- Closes the stern of a floating robot's hull and keeps water out while the robot backs down a bank.
- Datum: middle of the wall's lower edge, outer face, on top of the hull floor.
- Side walls: inner faces 814 mm apart. They rise to 519 mm at the stern, and to 604 mm from 55 mm further forward.
- Water may stand 559 mm above the floor.
- Two rubber cover rests with M6 studs stand 29 mm forward, 340 mm either side, at a height of 519 mm.
- A stop button and a camera, both with M22 threads, sit at a height of 464 mm, 260 and 110 mm to the right.
- Two tow eyes pull 7.8 kN each, 385 mm either side at a height of 104 mm. Solid posts inside back them up.
- A keeper for the cover's latch, 50 mm wide and 32 mm high, sits outside in the middle, at a height of 496 mm.
- Cooling air must pass over the top edge.
- 60 a year.

The wall has to be tight to above 559 mm and still give the cover's rests a level seat. I fold both from one S235 sheet: up to 519 mm, forward 55 mm as a ledge, then up again to 604 mm. That leaves 45 mm of freeboard, and no weld seam runs along the ledge.

The sheet is 3.04 mm thick. The mean water pressure on the lower panel is about 3 kPa. On a plate 519 mm high, held at its edges, that gives about 40 MPa. The posts take the tow eyes' pull, so the sheet needn't be sized for it.

The sheet is laser-cut and then bent twice at an inside radius of 4 mm. It has only four holes: two of 22.5 mm for the button and the camera, and two of 6.6 mm in the ledge for the rests. All four can lie under water on a bank, so button, camera and rubber rests must be clamped tight over them.

CAD program (build123d, mm):

```python
"""Stern wall. The brief's datum lies at x = 904, y = 0, z = 566.04; -x is forward, +y is right and z is up."""

from math import radians, tan
from build123d import *

SKIN = 1.52
PANEL = 1.9
LID = 2.66
WALL = 3.04
PLATE = 4.76
BRACKET = 6.35
BEND = {SKIN: 2, PANEL: 2.5, LID: 3.5, WALL: 4, PLATE: 6, BRACKET: 11}
CLEAR = {3: 3.4, 4: 4.5, 5: 5.5, 6: 6.6, 8: 9, 10: 11, 12: 13.5, 20: 20.5, 22: 22.5}  # clearance holes
SIDES = (-1, 1)  # left, right
HULL_X = 904
HULL_Y = 410
FLOOR_Z = 563
RIM_Z = 1085
SOLE, INSIDE_Y = FLOOR_Z + WALL, HULL_Y - WALL
STERN_STOP, STERN_CAMERA = (260, 1030), (110, 1030)  # sealed fittings in the stern wall, as (y, z)
COAMING_X = 849
COAMING_Z = 1170
REST_X = 875
REST_Y = 340
CUT = Mode.SUBTRACT
FORE = (-1, 0, 0)


def pierce(plane, d, points, reach=8):
    """Holes through the sheet that lies on plane."""
    with BuildSketch(plane) as marks:
        with Locations(*points):
            Circle(d / 2)
    extrude(marks.sketch, amount=reach, both=True, mode=CUT)


def edges_of(corners):
    return list(zip(corners, corners[1:] + corners[:1]))


def normal_of(corners):
    return sum((a.cross(b) for a, b in edges_of(corners)), Vector()).normalized()


def shared_edge(first, second):
    """An edge of each facet, where the two lie along one another."""
    for a, b in edges_of(first):
        way = (b - a).normalized()
        for c, d in edges_of(second):
            lo, hi = sorted(((c - a).dot(way), (d - a).dot(way)))
            if max((p - a).cross(way).length for p in (c, d)) < 1e-6 and min(hi, (b - a).length) - max(lo, 0) > 1:
                return a, way, (d - c).dot(way) > 0


def set_back(corners, start, inward):
    """What is left of a facet beyond the line where its bend begins."""
    kept = []
    for a, b in edges_of(corners):
        u, v = (a - start).dot(inward), (b - start).dot(inward)
        kept += [a] * (u >= 0) + ([a + (b - a) * (u / (u - v))] if u * v < 0 else [])
    return kept


def folded(t, metal, *facets, r=None):
    """Folded sheet. The facets are flat polygons on one face of it, and the metal lies toward `metal` from the first.
    Each later facet hangs on an earlier one by a bend along the edge that they share."""
    r, facets, bends = r or BEND[t], [[Vector(p) for p in f] for f in facets], []
    if normal_of(facets[0]).dot(Vector(metal)) < 0:
        facets[0].reverse()
    for k in range(1, len(facets)):
        j, (start, way, same) = next((j, e) for j in range(k) if (e := shared_edge(facets[j], facets[k])))
        if same:
            facets[k].reverse()
        bends.append((j, k, start, way))
    normals, zones = [normal_of(f) for f in facets], []
    for j, k, start, way in bends:
        into_j, into_k = normals[j].cross(way), way.cross(normals[k])
        inside = into_k.dot(normals[j]) < 0
        radius = r if inside else r + t
        back = radius * tan(radians(normals[j].get_angle(normals[k])) / 2)
        facets[j], facets[k] = set_back(facets[j], start + into_j * back, into_j), set_back(facets[k], start + into_k * back, into_k)
        zones.append((j, k, way, start + into_j * back, start + into_k * back, radius, 1 if inside else -1))
    solids = [Solid.extrude(Face(Wire.make_polygon(f)), n * t) for f, n in zip(facets, normals)]
    for j, k, way, on_j, on_k, radius, sign in zones:
        spans = [[(p - on).dot(way) for p in facets[i] if (p - on).cross(way).length < 1e-6] for i, on in ((j, on_j), (k, on_k))]
        lo, hi = max(map(min, spans)), min(map(max, spans))
        centre = on_j + way * lo - normals[j] * sign * radius
        rays = [n * sign for n in (normals[j], (normals[j] + normals[k]).normalized(), normals[k])]
        near, far = ([centre + n * length for n in rays] for length in (radius, radius + sign * t))
        section = Wire([Edge.make_three_point_arc(*near), Edge.make_line(near[2], far[2]), Edge.make_three_point_arc(*far[::-1]), Edge.make_line(far[0], near[0])])
        solids.append(Solid.extrude(Face(section), way * (hi - lo)))
    return solids[0].fuse(*solids[1:]).clean()


def strip(line, y0, y1):
    """The facets of a sheet that follows line, given as (x, z), from y0 to y1."""
    return [[(a[0], y0, a[1]), (b[0], y0, b[1]), (b[0], y1, b[1]), (a[0], y1, a[1])] for a, b in zip(line, line[1:])]


with BuildPart() as wall:
    add(folded(WALL, FORE, *strip([(HULL_X, SOLE), (HULL_X, RIM_Z), (COAMING_X, RIM_Z), (COAMING_X, COAMING_Z)], -INSIDE_Y, INSIDE_Y)))
    pierce(Plane.YZ.offset(HULL_X), CLEAR[22], [STERN_STOP, STERN_CAMERA])
    pierce(Plane.XY.offset(RIM_Z), CLEAR[6], [(REST_X, s * REST_Y) for s in SIDES])

result = wall.part
```
